The deck is the upper plate of a quadcopter's frame. It closes the joint over four arms and carries the electronics. Positions are x, y in mm from the middle of the motors, y aft.

- Arm screws, M3, rise from below at (±32, -142), (±37, -102.4), (±37, -2), (±32, 68.5), (±7, 60) and (±9, -28). They need threads here; their tips end 3.5 above the arms.
- M3 screws from above, also needing threads: (±19.5, -117), (±16, 35.5).
- M3 screws passing through: (±14.5, -153.2), (±9.4, -93.4) and a 30.5 square round (0, -56).
- 2.2 screws passing through: (±7.8, -139), (±14.7, 19), (0, -0.5).
- Four 3 mm screw heads lie within it, on a 25.5 square round (0, -117).
- Cooling fins, 17.2 x 36, pass through at (0, -56).
- Motor wires cross the edge near (±37, -102) and (±37, -2).
- Each front arm presses up with about 260 N, shared by its two outer screws.
- 1,500 a year.

Sixteen threads are wanted in a thin, light plate that wires rub against. I rout it from 3 mm phenolic laminate, which insulates, and press in broaching nuts because threads cut in laminate would strip.

The twelve arm nuts sit in seats 5.8 wide and 1 deep. A nut's body is 1.5 high, so it stands 0.5 proud, level with the screw's tip, and no sharp end meets a wire. Below the seat 2 mm remains for the 1.5 mm shank. The other four nuts go in from below, against the pull of screws that come from above.

The body is 48 wide, with ears of 4.8 radius round the outer screws to take the arms' push. The top edge has a 0.6 chamfer for the wires. The fin window, 18.4 x 38, leaves 0.6 at the sides and 1 at the ends. Two hexagons let air through. Holes of 4.2 take the 3 mm screw heads.

CAD program (build123d, mm):

```python
"""Deck."""

import math
from build123d import *

PLATE_T = 3
M3_CLEAR = 3.2
NUT_HOLE = 4.2
TAPPING_CLEAR = 2.4
NUT_SEAT_D, NUT_SEAT_H = 5.8, 1  # the M3 broaching nuts stand just high enough to cover the screws' tips, over which the motors' wires run
DECK_CHAMFER = 0.6  # the motors' wires cross this edge
CHEEK_SCREW = (14.5, -153.2)
BRIDGE_SCREW = (9.4, -93.4)
BRACE_EAR, FRONT_EAR, REAR_EAR, TAIL_EAR = (32, -142), (37, -102.4), (37, -2), (32, 68.5)
TAIL_SCREW = (7, 60)
ROOT_SCREW = (9, -28)
ARM_SCREWS = [BRACE_EAR, FRONT_EAR, REAR_EAR, TAIL_EAR, TAIL_SCREW]
NUT_SCREWS = [*ARM_SCREWS, ROOT_SCREW]
EAR_R, BELLY_HALF, DECK_HALF, TAIL_HALF, PRONG = 4.8, 21, 24, 20.5, (10.3, 18.7)
DECK_NOSE = -156.4
PLATE_TAIL = 66.8
CUT_R = 1.1  # corners of the plates' windows
TRIANGLE_BASE, TRIANGLE_H = 12, 6
DECK_HEXAGONS = [(0, -117, 16), (0, 38, 14)]  # cooling air for video unit and tail
NOSE_HOLDER_SCREW = (7.8, -139)
VIDEO_Y = -117
VIDEO_PITCH = 25.5
TRAY_SCREW = 19.5
STACK_Y = -56
STACK_PITCH = 30.5
COOLER_WINDOW = (18.4, 38, 2)
MODULE_SCREWS = [(14.7, 19), (0, -0.5)]
TAIL_FOOT = (16, 35.5)
OUTER_FIRST = (1, -1)


def rounded(corners):
    """A face through corners (x, y, radius)."""
    with BuildSketch() as face:
        Polygon(*[c[:2] for c in corners], align=None)
        for x, y, radius in corners:
            if radius:
                fillet(face.vertices().sort_by_distance((x, y, 0))[0], radius)
    return face.sketch


def both(points):
    """Left-hand points and their twins on the right."""
    return [(side * x, *rest) for x, *rest in points for side in OUTER_FIRST if side > 0 or x]


def whole(half):
    """The corners of a symmetric outline from those of its left half."""
    return [*half, *((-x, *rest) for x, *rest in reversed(half))]


def heading(a, b):
    return math.degrees(math.atan2(b[1] - a[1], b[0] - a[0]))


def step(origin, angle, along, across=0.0):
    c, s = math.cos(math.radians(angle)), math.sin(math.radians(angle))
    return origin[0] + along * c - across * s, origin[1] + along * s + across * c


def meet(a, angle_a, b, angle_b):
    """Where two lines cross."""
    run = math.dist(a, b) * math.sin(math.radians(angle_b - heading(a, b))) / math.sin(math.radians(angle_b - angle_a))
    return step(a, angle_a, run)


def ear(before, screw, after):
    """Three corners: a plate's edge leaves, rounds a screw and comes back."""
    swing = lambda p: math.degrees(math.asin(EAR_R / math.dist(p[:2], screw)))
    tip = meet(before[:2], heading(before, screw) - swing(before), after[:2], heading(after, screw) + swing(after))
    return [before, (*tip, EAR_R), after]


def window_corners(hexagons, triangles=()):
    triangle = [(TRIANGLE_H * 2 / 3, 0), (-TRIANGLE_H / 3, TRIANGLE_BASE / 2), (-TRIANGLE_H / 3, -TRIANGLE_BASE / 2)]
    return [*([(*step((x, y), 30 + 60 * k, size / 2), CUT_R) for k in range(6)] for x, y, size in both(hexagons)),
            *([(*step((x, y), tip if x >= 0 else 180 - tip, *c), CUT_R) for c in triangle] for x, y, tip in both(triangles))]


def windows(hexagons, triangles=()):
    with BuildSketch() as holes:
        for corners in window_corners(hexagons, triangles):
            add(rounded(corners))
    return holes.sketch


def square(pitch, y=0):
    return [(i * pitch / 2, y + j * pitch / 2) for j in (-1, 1) for i in OUTER_FIRST]


def plate_edge(half):
    """The left edge from the front ear to the tail; the belly plate, which lies under the arms, has the same ears."""
    return [*ear((PRONG[1], -149, 6), BRACE_EAR, (half, -135.5, 5)), *ear((half, -104.5, 4), FRONT_EAR, (half, -92.5, 6)),
            *ear((half, -26 + half - BELLY_HALF, 20), REAR_EAR, (TAIL_HALF, 0.8, 3)), *ear((TAIL_HALF, 56, 10), TAIL_EAR, (14, PLATE_TAIL, 20))]


TOP_SCREWS = both([(TRAY_SCREW, VIDEO_Y), TAIL_FOOT])  # their nuts hang under the deck, so that video unit and tail come off from above
DECK_HOLES = {NUT_HOLE: both(NUT_SCREWS) + TOP_SCREWS + square(VIDEO_PITCH, VIDEO_Y),  # the last four take the heads of the video unit's screws
              M3_CLEAR: both([CHEEK_SCREW, BRIDGE_SCREW]) + square(STACK_PITCH, STACK_Y), TAPPING_CLEAR: both([NOSE_HOLDER_SCREW, *MODULE_SCREWS])}

with BuildPart() as deck:
    with BuildSketch():
        add(rounded(whole([(PRONG[1], DECK_NOSE, 1), *plate_edge(DECK_HALF)])))
        add(windows(DECK_HEXAGONS), mode=Mode.SUBTRACT)
        with Locations((0, STACK_Y)):
            RectangleRounded(*COOLER_WINDOW, mode=Mode.SUBTRACT)
    extrude(amount=PLATE_T)
    chamfer(deck.faces().sort_by(Axis.Z)[-1].outer_wire().edges(), DECK_CHAMFER)
    for d, places in DECK_HOLES.items():
        with Locations(*places):
            Hole(d / 2)
    with Locations(*[(x, y, PLATE_T) for x, y in both(NUT_SCREWS)]):
        CounterBoreHole(NUT_HOLE / 2, NUT_SEAT_D / 2, NUT_SEAT_H)

result = deck.part
```
